The first planetary stage sits between the traction motor and the bevel pinion. This part holds its three planet pins and turns the pinion, at up to 600 rpm and 133 N·m.

Heights are from the pinion's shoulder, on which the part may rest. The pinion has an external spline, module 1 with 24 teeth, from 12 to 30.5 mm; below it the pinion is 21 mm across. A locknut, 45 mm outside, ends 1 mm under the shoulder. The planets' thrust washers lie at 31 mm, and the sun gear's face at 32 mm. The pins have 11.03 mm shanks and stand on a radius of 28.125 mm; each carries 1.6 kN at 9 mm above the washers' seat.

The fixed ring gear is 87.5 mm inside its teeth, and the part is lowered through it. Sun and ring are both held rigidly, so something here must let the planets share the load. Oil must reach the gears. 200 a year.

Since sun and ring are both fixed, the carrier is the member that floats. It has no bearing: an internal spline hangs it on the pinion with a little play, and it lies between the pinion's shoulder and the sun with 1 mm to spare.

A 32 mm hub runs from the shoulder up to a plate 7.5 mm thick, whose top is at 31 mm. The spline goes right through, so it can be broached. A 2 mm fillet joins hub and plate.

The plate is a rounded triangle. Its 12 mm corners leave 6.5 mm of steel round each 11 mm pin hole and reach a radius of 40 mm, which passes the ring's 43.75 mm. The cut-away sides let oil through.

No tooth runs on it at speed, so quenched and tempered 42CrMo4 serves without hardening. It is turned, broached, reamed for the pressed pins, and milled to the triangle.

The model, in FreeCAD:

```python
"""Output carrier. It floats on the bevel pinion's spline, between the pinion's shoulder and the sun.

The shoulder, from which the brief counts its heights, is at z = 108 here; z points up to the sun.
"""

import FreeCAD as App
import Part
from FreeCAD import Vector
from math import acos, cos, degrees, pi, radians, sin, tan

EDGE = 0.5  # lead-in chamfer
BEVEL_PINION = (4, 12, 30, 17, 0.3)
GEAR_MODULE, ANNULUS_TEETH, SUN_TEETH, PLANETS, BACKLASH = 1.25, 72, 18, 3, 0.08
PLANET_TEETH = (ANNULUS_TEETH - SUN_TEETH) // 2
PLANET_ORBIT = GEAR_MODULE * (SUN_TEETH + PLANET_TEETH) / 2
PLANET_SHANK_D = 11
PLANET_WASHER_T = 1
CARRIER_FACES, CARRIER_CORNER, CARRIER_HUB_D = (131.5, 139), 12, 32
PLANET_Z = CARRIER_FACES[1] + PLANET_WASHER_T
PINION_SHOULDER = 108
PINION_MODULE = 1
PINION_TEETH = 24


def polar(r, angle):
    return Vector(r * cos(radians(angle)), r * sin(radians(angle)), 0)


def circle_of(pcd, count, start=0):
    return [polar(pcd / 2, start + 360 * k / count) for k in range(count)]


def involute_flank(module, teeth, root, tip, thinning, steps=2):
    """Radius and half angle of a 20 degree tooth, from root to tip."""
    pitch, pressure = module * teeth / 2, radians(20)
    base = pitch * cos(pressure)
    start = max(root, base)

    def half_angle(r):
        roll = acos(min(base / r, 1))
        return degrees((pi * module / 2 - thinning) / (2 * pitch) + tan(pressure) - pressure - tan(roll) + roll)

    flank = [(r, half_angle(r)) for r in (start + (tip - start) * k / steps for k in range(steps + 1))]
    return ([(root, flank[0][1])] if root < base else []) + flank


def gear_outline(module, teeth, root, tip, thinning):
    """Spur teeth with one tooth on +x."""
    flank = involute_flank(module, teeth, root, tip, thinning)
    step, edges = 360 / teeth, []
    for middle in (step * k for k in range(teeth)):
        left, right = [[polar(r, middle + side * a) for r, a in flank] for side in (-1, 1)]
        curves = [Part.Arc(left[-3], left[-2], left[-1]),
                  Part.Arc(left[-1], polar(tip, middle), right[-1]),
                  Part.Arc(right[-1], right[-2], right[-3])]
        if len(flank) > 3:
            curves = [Part.LineSegment(left[0], left[1])] + curves + [Part.LineSegment(right[1], right[0])]
        curves.append(Part.Arc(right[0], polar(root, middle + step / 2), polar(root, middle + step - flank[0][1])))
        edges += [c.toShape() for c in curves]
    return Part.Face(Part.Wire(edges))


def inner_teeth(module, teeth):
    """Module, teeth, minor radius, major radius and thinning of a broached internal gear or spline."""
    return module, teeth, module * (teeth / 2 - 1), module * (teeth / 2 + 1.2), -BACKLASH / 2


CARRIER_SPLINE = inner_teeth(PINION_MODULE, PINION_TEETH)


def carrier_outline(orbit, corner):
    points = circle_of(2 * orbit, PLANETS)
    return Part.Face(Part.makePolygon(points + points[:1])).makeOffset2D(corner)


def hub_edges(shape, z):
    """The hub's circular edges at height z."""
    return [e for e in shape.Edges if isinstance(e.Curve, Part.Circle)
            and abs(e.Curve.Radius - CARRIER_HUB_D / 2) < 1e-4 and abs(e.CenterOfMass.z - z) < 1e-4]


PINION_TURN = 180 / BEVEL_PINION[1]
PLANET_HOLES = circle_of(2 * PLANET_ORBIT, PLANETS)

# Plate and hub
plate = carrier_outline(PLANET_ORBIT, CARRIER_CORNER).extrude(Vector(0, 0, CARRIER_FACES[1] - CARRIER_FACES[0]))
plate.translate(Vector(0, 0, CARRIER_FACES[0]))
hub = Part.makeCylinder(CARRIER_HUB_D / 2, CARRIER_FACES[0] - PINION_SHOULDER, Vector(0, 0, PINION_SHOULDER))
part = plate.fuse(hub).removeSplitter()
part = part.makeChamfer(EDGE, hub_edges(part, PINION_SHOULDER))
part = part.makeFillet(2, hub_edges(part, CARRIER_FACES[0]))

# Spline
spline = gear_outline(*CARRIER_SPLINE).extrude(Vector(0, 0, PLANET_Z))
spline.rotate(Vector(0, 0, 0), Vector(0, 0, 1), PINION_TURN)
part = part.cut(spline)

# Lead-in chamfers of the spline
minor = CARRIER_SPLINE[2]
part = part.cut(Part.makeCone(minor + EDGE, minor - EDGE, 2 * EDGE, Vector(0, 0, PINION_SHOULDER)))
part = part.cut(Part.makeCone(minor - EDGE, minor + EDGE, 2 * EDGE, Vector(0, 0, CARRIER_FACES[1] - 2 * EDGE)))

# Planet holes
for p in PLANET_HOLES:
    part = part.cut(Part.makeCylinder(PLANET_SHANK_D / 2, PLANET_Z, p))

result = part
Part.show(result)
```
